We need the upright of a table clamp, 8,000 a year. An arm slides on it and jams by cocking when the clamp is tightened. All depths and heights are from the top face of the foot that holds it.

- Foot: a pocket 27.92 × 10.98 mm with 3 mm corners for the first 5 mm down. It narrows to 22 mm wide at 10 mm and to 17.96 mm at 21 mm, and ends at 29 mm. A 6 mm pin crosses the broad faces 5 mm down, in the middle.
- Arm: an eye 28.3 × 11.3 mm with 3 mm corners, about 20 mm high at the back. Its underside must reach 350 mm up and be stopped there. The arm goes on over the upper end.

Load: 5,000 N at 154 mm from the axis, so 770 Nm over the whole height, with 35 kN where the eye's edges bite. These edges run dry. Mass at most 0.95 kg.

With 770 Nm on a section that the eye limits to 28 × 11 mm, bending stress is about 600 MPa. Mild steel would yield, so I saw the rail from drawn 42CrMo4 profile, bought tempered to a yield of 950 MPa.

A plain bar of this length would weigh 0.97 kg. Troughs up to 1.3 mm deep in both broad faces bring it to about 0.85 kg and cost only some 4 % of the bending stiffness.

The length is 412 mm: 27 mm in the foot and 385 mm above it. The lower end is milled to a tenon 18 mm wide and 7.5 mm long, with a small lead-in for pressing. A 25 mm radius on each side spreads the stress where it widens, and the skin there is hardened. The pin hole lies on the neutral axis, where bending stress is lowest.

The stop is a dimple punched 11 mm from the top once the arm is on. It swells the back edge by about 1 mm, more than the eye's play.

The part in build123d (millimetres):

```python
"""Rail, upright from its tenon's end at Z = 0, which sits 27 mm below the foot's top face.

PIN_Z and RAIL_Z are heights above the foot's underside, 41 mm below that face.
"""

from build123d import *

PLUG_L = 31
COLLAR_H = 10
PIN_D = 6
PIN_Z = PLUG_L + COLLAR_H / 2
RAIL_W, RAIL_T, RAIL_R, RAIL_L = 28, 11, 3, 412
TROUGH = [(8.8, 0), (8, 0.6), (6.5, 0.6), (5.5, 1.3)]  # half width, depth
TENON_W, TENON_L, TENON_ROOT_R = 18, 7.5, 25
TENON_LEAD, TENON_CHAMFER = 1, 0.3
RAIL_Z = 14  # pressed in until the pin holes are in line
DIMPLE_D, DIMPLE_DEPTH, DIMPLE_X, DIMPLE_Z = 8, 3, -10.5, RAIL_L - 11
BULGE_R, BULGE_PROUD = 4.6, 0.8


def rail_section():
    with BuildSketch() as section:
        RectangleRounded(RAIL_W, RAIL_T, RAIL_R)
        side = [(x, RAIL_T / 2 - depth) for x, depth in TROUGH]
        trough = [(-x, y) for x, y in side] + side[::-1]
        for turn in (0, 180):
            Polygon(*trough, align=None, rotation=turn, mode=Mode.SUBTRACT)
    return section.sketch


def tenon_cheek():
    """What is milled off one edge of the rail: a lead-in, the seat and a long root radius, all with round corners."""
    with BuildSketch() as waste:
        with Locations((TENON_W / 2 - RAIL_R, 0)):
            Rectangle(TENON_ROOT_R, RAIL_T, align=(Align.MIN, Align.CENTER))
        RectangleRounded(TENON_W, RAIL_T, RAIL_R, mode=Mode.SUBTRACT)
    with BuildPart() as cheek:
        extrude(waste.face(), TENON_L)
        loft([Pos(X=-TENON_CHAMFER) * waste.face(), Pos(Z=TENON_LEAD) * waste.face()])
        revolve(Pos(Z=TENON_L) * waste.face(), Axis((TENON_W / 2 + TENON_ROOT_R, 0, TENON_L), (0, 1, 0)), 90)
    return cheek.part


dimpled = True

cheek = tenon_cheek()
with BuildPart() as rail:
    extrude(rail_section(), RAIL_L)
    with PolarLocations(0, 2):
        add(cheek, mode=Mode.SUBTRACT)
    with Locations(Plane.XZ * Pos(0, PIN_Z - RAIL_Z)):
        Hole(PIN_D / 2)
    if dimpled:
        # The punch swells the back edge, which stops the arm
        with Locations((DIMPLE_X, BULGE_R - RAIL_T / 2 - BULGE_PROUD, DIMPLE_Z)):
            Sphere(BULGE_R)
        with Locations(Plane.XZ.offset(RAIL_T / 2 + BULGE_PROUD) * Pos(DIMPLE_X, DIMPLE_Z)):
            Cone(0, DIMPLE_D / 2, DIMPLE_DEPTH, align=(Align.CENTER, Align.CENTER, Align.MAX), mode=Mode.SUBTRACT)

result = rail.part
```
